Two tubes of a pool cleaner deliver water by turns into one hollow head. This part joins the tubes to the head and closes the head's underside round them.

Datum: the plane of the tubes' ends, midway between them; up is toward the outlet.
- Tubes: 34 mm outside, 31 mm bore, 47 mm between centres.
- Opening in the head at the datum: a rounded end of 18.9 mm radius round each tube's centre, 50.6 mm deep at the waist, narrowing by 1° upward to a ledge 3 mm above the datum.
- Single round outlet on the middle axis, 56 mm up.
- Foam floats lie between the tubes below, leaving a radius of 18.9 mm free round each tube down to 20.3 mm below the datum, where they step in to 17.3 mm.
- Water: 53 L/min, switching several times a second, with debris up to 15 mm.
- Pull between head and tubes: 100 N.
- Tubes and head are ASA and can be solvent cemented.
- Needed: 30,000 a year, for chlorinated water.

The joints carry the pull, so I give them area. Two sockets 20 mm deep on 34 mm tubes have 2 × π × 34 × 20 = 4,270 mm², and 100 N puts only 0.02 MPa on the cement. The 3 mm edge in the head has more than 500 mm², so under 0.2 MPa there.

ASA matches the neighbours for solvent cement, and injection moulding forms sockets and ports on one core. The sockets start 0.1 mm clear of the tube a side and open by 0.6°, with a lead-in at the mouth. Their walls are 1.5 mm at the root and thinner toward the mouth, which keeps them inside the 18.9 mm left by the floats.

The ports begin at the tubes' own 31 mm, so debris meets no step. A ridge 10 mm high stands between them and turns each stream toward the outlet instead of across into the idle tube. The moulding is fed from the top of that ridge, which leaves no gate stub on a cemented face.

The model, in build123d:

```python
"""Socket plate."""

import math
from functools import cache
from build123d import *

WALL = 2.5
DRAFT = 0.6
TUBE_D = 34
TUBE_OFF = 23.5  # each tube's centre from the axis
TUBE_WALL = 1.5  # at the ends
CEMENT = 0.1  # gap a side in cemented seats
SOCKET_L, SOCKET_WALL, DECK_T = 20, 1.5, 3
RIDGE_H, SPRUE_D = 10, 3.6
DECK = (18.8, 25.2)  # radius of the ends and half depth of the socket plate


def sin(angle):
    return math.sin(math.radians(angle))


def cos(angle):
    return math.cos(math.radians(angle))


def tan(angle):
    return math.tan(math.radians(angle))


TUBES = [(-TUBE_OFF, 0), (TUBE_OFF, 0)]
ON_BASE = (Align.CENTER, Align.CENTER, Align.MIN)


def lobed(plane, upper, lower, r, depth, crease=None):
    """The plate's outline: a round lobe over each tube and an arched waist, which is tangent to them unless a crease's angle is given."""
    if crease is None:
        half = (upper + lower) / 2
        waist_r = (half**2 + depth**2 - r**2) / (2 * (depth - r))
        crease = math.degrees(math.atan((waist_r - depth) / half))
    left, right, y = -upper - r * cos(crease), lower + r * cos(crease), r * sin(crease)
    with BuildSketch(plane) as outline:
        with BuildLine():
            ThreePointArc((left, y), (-upper - r, 0), (left, -y))
            ThreePointArc((left, -y), ((left + right) / 2, -depth), (right, -y))
            ThreePointArc((right, -y), (lower + r, 0), (right, y))
            ThreePointArc((right, y), ((left + right) / 2, depth), (left, y))
        make_face()
    return outline.sketch


def oval(z, r, depth):
    """That outline round both tubes, at a height."""
    return lobed(Plane.XY.offset(z), TUBE_OFF, TUBE_OFF, r, depth)


@cache
def make_socket_plate():
    """Closes the head and takes the tubes' ends; the origin is where they stop"""
    bore_r, socket_r = TUBE_D / 2 - TUBE_WALL, TUBE_D / 2 + CEMENT
    with BuildPart() as plate:
        loft([oval(0, *DECK), oval(DECK_T, *[size - DECK_T * tan(1) for size in DECK])], ruled=True)
        for centre, _ in TUBES:
            with BuildSketch(Plane.XZ):
                with Locations((centre, 0)):
                    mouth = socket_r + SOCKET_L * tan(DRAFT)
                    Polygon((socket_r, 0), (mouth, 0.4 - SOCKET_L), (mouth + 0.3, -SOCKET_L), (socket_r + SOCKET_WALL - SOCKET_L * tan(DRAFT), -SOCKET_L),
                            (socket_r + SOCKET_WALL, 0), align=None)
            revolve(axis=Axis((centre, 0, 0), (0, 0, 1)))
        with Locations(*TUBES):
            Cone(bore_r, bore_r - DECK_T * tan(3), DECK_T, align=ON_BASE, mode=Mode.SUBTRACT)
        # Ridge that turns both streams toward the outlet, with a seat for the sprue
        with BuildSketch(Plane.XY.offset(DECK_T)):
            SlotOverall(TUBE_D + 6, WALL + 0.5, rotation=90)
        extrude(amount=RIDGE_H, taper=4)
        with Locations((0, 0, DECK_T)):
            Cone(SPRUE_D / 2 + RIDGE_H * tan(1.5), SPRUE_D / 2, RIDGE_H, align=ON_BASE)
    return plate.part


result = make_socket_plate()
```
